The metal body of a bayonet receptacle, 500 a year, takes a plug that needs a barrel 22.2 mm outside and 18.6 mm inside, 8.4 mm deep, with keyways to a 20.6 mm circle: 3.2 mm wide at 0°, 1.6 mm at 105, 140, 215 and 265°. From the mouth, three steel studs sit at 3.5 mm (60, 180, 300°), each a 2 mm post with a 90° foot 3.4 mm across and a tail to be rolled into a 2.8 mm head clear of the bore; a 1.6 mm rubber seal ends at 10 mm, where an insulator's 16.4 × 2 mm spigot begins, with a 2.9 mm key at 0° to radius 8.9 mm and an 18.3 mm body behind. The housing's face, at 15 mm, has a 24.2 × 1.5 mm counterbore and a 7/8-20 UNEF thread to 26 mm; it must earth this part, which takes 300 N sideways at its mouth.

6061-T6 turns and broaches easily, and nickel plating gives it a lasting earth contact. A 24 mm collar seats in the housing's counterbore, and the thread behind it pulls the two together. The thread relief, 20.5 mm across, is the weakest section in bending under the knock: 300 × 16.5 / 273 = 18 MPa.

The keyways are blind, so a groove 1.5 mm wide at their ends takes the broach's chips. It is cut to 20.7 mm, just below their floors.

A ledge 2 mm thick, bored to 16.5 mm, centres the insulator's spigot. A 3 mm notch at 0° takes the key and so clocks the pins to the wide keyway. Behind the ledge the bore opens to 18.6 mm again.

Each stud hole is countersunk outside for the foot. Inside, a milled pocket 0.5 mm deep keeps the rolled tail out of the plug's way. The studs' angles fall between the keyways.

CAD program (build123d, mm):

```python
"""Shell."""

from build123d import *

END_WALL = 11
BARREL_D, BARREL_BORE, BARREL_OUT, FACE_DEPTH = 22.2, 18.6, 15, 8.4
SHELL_L = BARREL_OUT + END_WALL
COLLAR_D, COLLAR_T, SHELL_EDGE = 24, 1.5, 0.3
RELIEF_D = 20.5
RELIEF_W = 2.65
KEYWAY_D = 20.6
CHIP_GROOVE_D = 20.7
CHIP_GROOVE_W = 1.5
KEYWAYS = {0: 3.2, 105: 1.6, 140: 1.6, 215: 1.6, 265: 1.6}  # angle: width
LEDGE_BORE, LEDGE_T, NOTCH_W, NOTCH_TO = 16.5, 2, 3, 9.15
STUD_ANGLES, STUD_DEPTH, OVER_STUDS = (60, 180, 300), 3.5, 24.6
STUD_D = 2
STUD_L = 3
FOOT_SINK = 4
POCKET_R, POCKET_W, POCKET_DEPTH = 5, 3.2, 0.5
POCKET_FLOOR = (OVER_STUDS - BARREL_BORE) / 2 - POCKET_DEPTH
SEAL_T = 1.6
LEDGE_DEPTH = FACE_DEPTH + SEAL_T
UP = (Align.CENTER, Align.CENTER, Align.MIN)
DOWN = (Align.CENTER, Align.CENTER, Align.MAX)
STUD_SEATS = [Rot(0, 0, a) * Pos(OVER_STUDS / 2, 0, -STUD_DEPTH) * Rot(0, 90, 0) for a in STUD_ANGLES]
POCKET = Pos(0, 0, -POCKET_FLOOR - POCKET_R) * Rot(0, 90, 0)


def rims(part, d, *heights):
    """The circular edges of one diameter at the given heights."""
    return [e for e in part.edges().filter_by(GeomType.CIRCLE)
            if abs(2 * e.radius - d) < 0.001 and any(abs(e.arc_center.Z - z) < 0.001 for z in heights)]


def keyway_section():
    with BuildSketch() as section:
        for angle, width in KEYWAYS.items():
            Rectangle(KEYWAY_D, width, rotation=angle, align=(Align.MIN, Align.CENTER))
        Circle(KEYWAY_D / 2, mode=Mode.INTERSECT)
        Circle(LEDGE_BORE / 2)
    return section.sketch


keyways = keyway_section()
with BuildPart() as shell:
    Cylinder(BARREL_D / 2, SHELL_L, align=DOWN)
    with Locations((0, 0, -BARREL_OUT)):
        Cylinder(COLLAR_D / 2, COLLAR_T, align=DOWN)
    with BuildSketch(Plane.XY.offset(-BARREL_OUT - COLLAR_T)):
        Circle(COLLAR_D / 2)
        Circle(RELIEF_D / 2, mode=Mode.SUBTRACT)
    extrude(amount=-RELIEF_W, mode=Mode.SUBTRACT)
    CounterBoreHole(LEDGE_BORE / 2, BARREL_BORE / 2, LEDGE_DEPTH)
    with Locations((0, 0, -LEDGE_DEPTH - LEDGE_T)):
        Cylinder(BARREL_BORE / 2, SHELL_L, align=DOWN, mode=Mode.SUBTRACT)
    with Locations((0, 0, -FACE_DEPTH)):
        Cylinder(CHIP_GROOVE_D / 2, CHIP_GROOVE_W, align=UP, mode=Mode.SUBTRACT)
    chamfer(rims(shell, BARREL_D, 0) + rims(shell, BARREL_BORE, 0, -SHELL_L), SHELL_EDGE)
    chamfer(rims(shell, BARREL_D, -SHELL_L), (BARREL_D - RELIEF_D) / 2)
    extrude(keyways, -FACE_DEPTH, mode=Mode.SUBTRACT)
    with BuildSketch(Plane.XY.offset(-LEDGE_DEPTH)):
        Rectangle(NOTCH_TO, NOTCH_W, align=(Align.MIN, Align.CENTER))
    extrude(amount=-LEDGE_T, mode=Mode.SUBTRACT)
    with Locations(STUD_SEATS):
        with Locations((0, 0, (BARREL_D - OVER_STUDS) / 2)):
            CounterSinkHole(STUD_D / 2, FOOT_SINK / 2, STUD_L, 90)
        with Locations(POCKET):
            Cylinder(POCKET_R, POCKET_W, mode=Mode.SUBTRACT)

result = shell.part
```
